Design the inner of two nested conductors that join a fixed terminal to a moving contact stem. Origin: on the stem's axis, level with the terminal's underside; x points away from the terminal.

- Terminal: flat underside from x = -67 to -47, with two M8 threads at x = -56, y = ±9.5. This conductor lies directly on it.
- Stem: an M12 stud on the axis. The outer conductor lies between this one and the stem; its underside is at z = 33 with the contacts open. In front its loop passes round this one, with an inside radius of 19 mm about x = 15, z = 14.
- The stem rises 11 mm at each closing, 10,000 times.
- A nut and washers of up to 30 mm diameter go in from below along the axis.
- Room: a hollow of 81 mm diameter round the axis, reaching to x = 45 in front and to x = -69 at the rear, where it is 62 mm wide.
- Current: 315 A steady, 12.5 kA for 4 s.
- 6,000 a year.

A solid strip 5 mm thick would crack: as the loop opens from 14 to about 19.5 mm inside radius, its skin strains by about 4%. I stack 100 copper foils of 0.05 mm, which bend singly and strain by about 0.05%. The ends are diffusion-welded into solid pads and silvered for the bolted joints.

The pack is 45 x 5 mm, or 225 mm²: 1.4 A/mm² steady, and about 90 K of heating in the short circuit. It leaves the terminal, loops round at the front and comes back under the stem, so that the stroke only opens the loop.

The lower leg has a 33 mm window for the nut and the 30 mm washers. There the pack widens to 78 mm, which keeps 45 mm of copper beside the window and 1.5 mm to the wall of the hollow. Holes of 9 and 13 mm clear the screws and the stud.

The part in build123d (millimetres):

```python
"""Inner flexible link. The origin lies on the stem's axis, but 222 below the terminal's underside."""

import math
from build123d import *

def polar(radius, angle, centre=(0, 0)):
    return (centre[0] + radius * math.cos(math.radians(angle)), centre[1] + radius * math.sin(math.radians(angle)))


def heading(a, b):
    return math.degrees(math.atan2(b[1] - a[1], b[0] - a[0]))


CLEAR = {3: 3.4, 4: 4.5, 5: 5.5, 6: 6.6, 8: 9, 10: 11, 12: 13}
WIDTH = 566
LOWER_Z = 237
BODY_L = 120
CAVITY_D = 81
LOOP_POCKET = (5, CAVITY_D, 280)
TERMINAL_FLAT = 15
CERAMIC_L = 70
RING_Z = 377
CUP_H = 13
BOTTLE_BOTTOM = RING_Z - CERAMIC_L - CUP_H
STEM_M = 12
LINK_Z = LOWER_Z - TERMINAL_FLAT  # underside of the lower terminal
FOIL_W = 45
PACK_T = 5
PACK_GAP = 1
FOIL_T = 2 * PACK_T  # two packs, one inside the other, 450 mm2: 25 kA for 4 s heat them from 90 to 183 C
FOIL_R, FOIL_BEND_X, FOIL_X, FOIL_CORNER = 14, 15, (-65, -16), 15  # the stroke strains its foils of 0.05 by under 0.1%
FOIL_WINDOW, FOIL_FRONT_R = 33, 38
FOIL_SCREWS = [(-56, -9.5), (-56, 9.5)]
FOIL_M = 8
STEM_Z = LINK_Z + 2 * FOIL_R + FOIL_T  # end of the open moving stem
UP = (Align.CENTER, Align.CENTER, Align.MIN)
HUB = (0, 0)


def outline(*rounds):
    """A face of straight lines and arcs, led anticlockwise round (centre, radius) pairs: 0 is a corner, negative a hollow."""
    ways = []
    for (a, from_r), (b, to_r) in zip(rounds, rounds[1:] + rounds[:1]):
        lean = (from_r - to_r) / math.dist(a, b)
        ways.append(heading(a, b) - 90 + (math.copysign(90, lean) if abs(lean) > 1 - 1e-9 else math.degrees(math.asin(lean))))
    edges = []
    for k, (centre, radius) in enumerate(rounds):
        if radius:
            turn = (ways[k] - ways[k - 1]) % math.copysign(360, radius)
            edges.append(Edge.make_three_point_arc(*(polar(radius, ways[k - 1] + share * turn, centre) for share in (0, 0.5, 1))))
        next_centre, next_radius = rounds[(k + 1) % len(rounds)]
        start, end = polar(radius, ways[k], centre), polar(next_radius, ways[k], next_centre)
        if math.dist(start, end) > 1e-6:
            edges.append(Edge.make_line(start, end))
    return Face(Wire(edges))


def bore(diameter, place=(0, 0, 0), way=(0, 0, 1), depth=None):
    """A hole in the piece at hand: right through, or from place along way."""
    with Locations(Plane(place, z_dir=way)):
        Cylinder(diameter / 2, depth or 2 * WIDTH, align=UP if depth else Align.CENTER, mode=Mode.SUBTRACT)


layer = 0
bend_x = FOIL_BEND_X - PACK_GAP

under, half, wide = LINK_Z - FOIL_T, FOIL_W / 2, (FOIL_W + FOIL_WINDOW) / 2
bend, inside, outside = (bend_x, LINK_Z + FOIL_R), FOIL_R + layer * PACK_T, FOIL_R + (layer + 1) * PACK_T
with BuildPart() as pack:
    with BuildSketch(Plane.XZ):
        add(outline(((FOIL_X[0], bend[1] - outside), 0), (bend, outside), ((FOIL_X[1], bend[1] + outside), 0),
                    ((FOIL_X[1], bend[1] + inside), 0), (bend, -inside), ((FOIL_X[0], bend[1] - inside), 0)))
    extrude(amount=FOIL_W, both=True)
    with BuildSketch():  # beside the window it keeps its whole section
        add(outline(*[((FOIL_X[0] + FOIL_CORNER, way * (half - FOIL_CORNER)), FOIL_CORNER) for way in (1, -1)], (HUB, wide),
                    ((LOOP_POCKET[0], 0), FOIL_FRONT_R), (HUB, wide)))
    extrude(amount=BOTTLE_BOTTOM, mode=Mode.INTERSECT)
    with BuildSketch(Plane.YZ):  # and narrows round the loop
        side = [(wide + 1, under - 1), (wide + 1, LINK_Z), (half, STEM_Z - FOIL_T - 1), (half, BOTTLE_BOTTOM)]
        Polygon(*side, *[(-y, z) for y, z in side[::-1]], align=None)
    extrude(amount=BODY_L, both=True, mode=Mode.INTERSECT)
    bore(FOIL_WINDOW, (0, 0, under), depth=FOIL_T + FOIL_R)
    bore(CLEAR[STEM_M])
    for x, y in FOIL_SCREWS:
        bore(CLEAR[FOIL_M], (x, y, 0))

result = pack.part
```
